- The shoulder end of a robot's upper arm: it turns on a fixed shaft and joins the arm to its drive lever.
- Positions are along the shaft from the arm's middle plane. Two bearings, 62 mm outside and 14 mm wide, lie at −15 to −1 and at 46 to 60. A 47 mm spacer parts their inner rings.
- A second lever turns on the same shaft. Its Ø76 boss reaches in to −20, and its plate's inner face is at −40.
- The far cheek of the fork is at 70. Below the axis 63 mm are free.
- A steel box arm, 96 mm deep and 70 mm wide, and a 20 mm lever plate centred at 28 are welded on the outside.
- A drive pulls on the lever's pin with 2.2 kN, at 85; torque to the arm is 300 N·m.
- One a year.

Since arm and lever are welded to it, the hub is S235, turned from hollow bar. Its bearing seats are bored after welding, when the heat has done its worst.

The outside is Ø104, a little more than the arm's 96 mm depth, so that the whole box lands on the round. That leaves 21 mm of wall over the seats, and stays 11 mm clear of what lies below.

Each bearing is pressed in from its own end against a shoulder with a Ø56 bore. The shoulders are 47 mm apart, like the spacer, so that clamping the inner rings doesn't load the balls sideways. The bearings' centres are 61 mm apart, and the drive pulls 32 mm outside the far one, which puts about 3.4 kN on the far one and 1.2 kN on the near one.

At the near end a Ø78 recess lets the other lever's boss reach inside with 1 mm all round. The hub runs from −38 to 65, so it clears the lever's plate by 2 mm and the cheek by 5 mm.

CAD program (CadQuery, mm):

```python
"""Arm hub."""

import cadquery as cq

LEAD_IN = 0.5
RING_FIT = 0.012
SHOULDER_BEARING = (35, 62, 14)
SHOULDER_NUT = (35, 1.5, 52, 8, 43.5)
COLUMN_D = 140
FORK = COLUMN_D / 2
FORK_PLAY = 1  # between a shaft and its far cheek, and under the far bolt's head
SPACER_T = 5
HUB_D, HUB_NEAR, HUB_FAR = 104, -38, FORK - SPACER_T
CRANK_T = 25
CRANK_Y = HUB_FAR
CRANK_BOSS_L = 20
HUB_RECESS = 78
CRANK_INNER = CRANK_T + CRANK_BOSS_L - CRANK_Y
SHOULDER_NUT_Y = FORK - FORK_PLAY - 1 - SHOULDER_NUT[3]
ARM_SEATS = (CRANK_INNER + SPACER_T + SHOULDER_BEARING[2], SHOULDER_NUT_Y - SHOULDER_BEARING[2])


def cylinder(diameter, bottom, top):
    """A cylinder on the Z axis between two heights."""
    return cq.Workplane("XY", origin=(0, 0, bottom)).circle(diameter / 2).extrude(top - bottom)


seat, shoulder, edge = SHOULDER_BEARING[1] - RING_FIT, SHOULDER_BEARING[1] - 6, 2
face = ARM_SEATS[0] - SHOULDER_BEARING[2]
bore_edge = cq.selectors.RadiusNthSelector(0)

part = (
    cylinder(HUB_D, HUB_NEAR, HUB_FAR)
    .edges("%CIRCLE").chamfer(edge)
    .cut(cylinder(HUB_RECESS, HUB_NEAR, face))
    .cut(cylinder(seat, face, ARM_SEATS[0]))
    .cut(cylinder(shoulder, ARM_SEATS[0], ARM_SEATS[1]))
    .cut(cylinder(seat, ARM_SEATS[1], HUB_FAR))
)

# lead-ins at the recess and at both bearing seats
result = (
    part
    .faces("<Z").edges(bore_edge).chamfer(LEAD_IN)
    .faces(cq.selectors.NearestToPointSelector((0, 0, face))).edges(bore_edge).chamfer(LEAD_IN)
    .faces(">Z").edges(bore_edge).chamfer(LEAD_IN)
)
```
